Design the hand-operated ring that locks a drone's folding arm straight. All x positions count outward from the joint face.

- Fixed half: M35 x 1.5 male thread from x = -13.6 to -7, then 32.92 mm diameter up to the face. An O-ring 32 x 1.5 sits in a groove of 32.65 mm diameter from -16 to -13.6. A 36 mm flange ends at -17. Hinge lugs reach to +4.5.
- Moving half: 32.92 mm diameter from 0 to a shoulder at +9, then a carbon tube of 28 mm.
- A rivet head under the tube begins at +39.3.

When open, the ring must clear the lugs and stay on the arm. Rotor thrust of 46 N acts 361 mm out; take the whole moment in the ring, without help from the hinge pin. Keep rain out at both ends. We need 1,200 a year.

The ring works as a union nut: it screws on to the fixed half, and an inner shoulder at x = 9 draws the moving half against it. It is round throughout, so I turn it from 6061-T6 tube and cut bore, thread and seal groove in one chucking, which keeps them coaxial.

It is 38 mm across and 30.5 long, from -16.5 to 14. Opened by 24 mm, it spans 7.5 to 38: 3 mm past the lugs and 1.3 short of the rivet. The thread lets go after 6.6 / 1.5 = 4.4 turns.

The moment is 46 x 361 = 16.6 N m. In the thinnest wall, 1.4 mm beside the thread, that gives about 12 MPa. The 33 mm bore fits closely over both halves and keeps them in line.

A 35.2 mm bore squeezes the existing O-ring by 15%. A groove of 30.55 mm holds a second one, 28 x 1.5, on the tube with the same squeeze. Their friction also brakes the ring.

The model, in CadQuery:

```python
"""Collar."""

import cadquery as cq

TUBE_D = 28
STUB_END = 213
STUB_GAP = 5
HINGE_R = 239
FLANGE_X = (STUB_END + STUB_GAP - HINGE_R, -17)
THREAD_D = 35
THREAD_X = (-13.6, -7)
RUN_OUT = 2.5
SEAL_D = 35.2
SHOULDER_X = 9
COLLAR_D = 38
COLLAR_X = (FLANGE_X[1] + 0.5, 14)
COLLAR_BORE = 33
GLAND_D, GLAND_X, COLLAR_LIP = 30.55, (10.7, 12.8), TUBE_D + 0.4  # O-ring 28 x 1.5 on the tube, squeezed 15%


def collar_outside():
    r = COLLAR_D / 2
    return [(COLLAR_X[0], r - 0.4), (COLLAR_X[0] + 0.4, r), (COLLAR_X[1] - 1, r), (COLLAR_X[1], r - 1)]


def collar_inside():
    seal, thread, bore, lip, pilot = SEAL_D / 2, THREAD_D / 2, COLLAR_BORE / 2, COLLAR_LIP / 2, THREAD_X[1] + RUN_OUT
    gland = GLAND_D / 2
    return [(COLLAR_X[0], seal + 0.3), (COLLAR_X[0] + 0.8, seal), (THREAD_X[0], seal), (THREAD_X[0], thread), (THREAD_X[1], thread), (THREAD_X[1], seal), (pilot, seal),
            (pilot, bore + 0.2), (pilot + 0.6, bore), (SHOULDER_X, bore), (SHOULDER_X, lip),
            (GLAND_X[0], lip), (GLAND_X[0], gland), (GLAND_X[1], gland), (GLAND_X[1], lip),
            (COLLAR_X[1] - 0.3, lip), (COLLAR_X[1], lip + 0.3)]


result = (
    cq.Workplane("XY")
    .polyline(collar_outside() + collar_inside()[::-1])
    .close()
    .revolve(360, (0, 0, 0), (1, 0, 0))
)
```
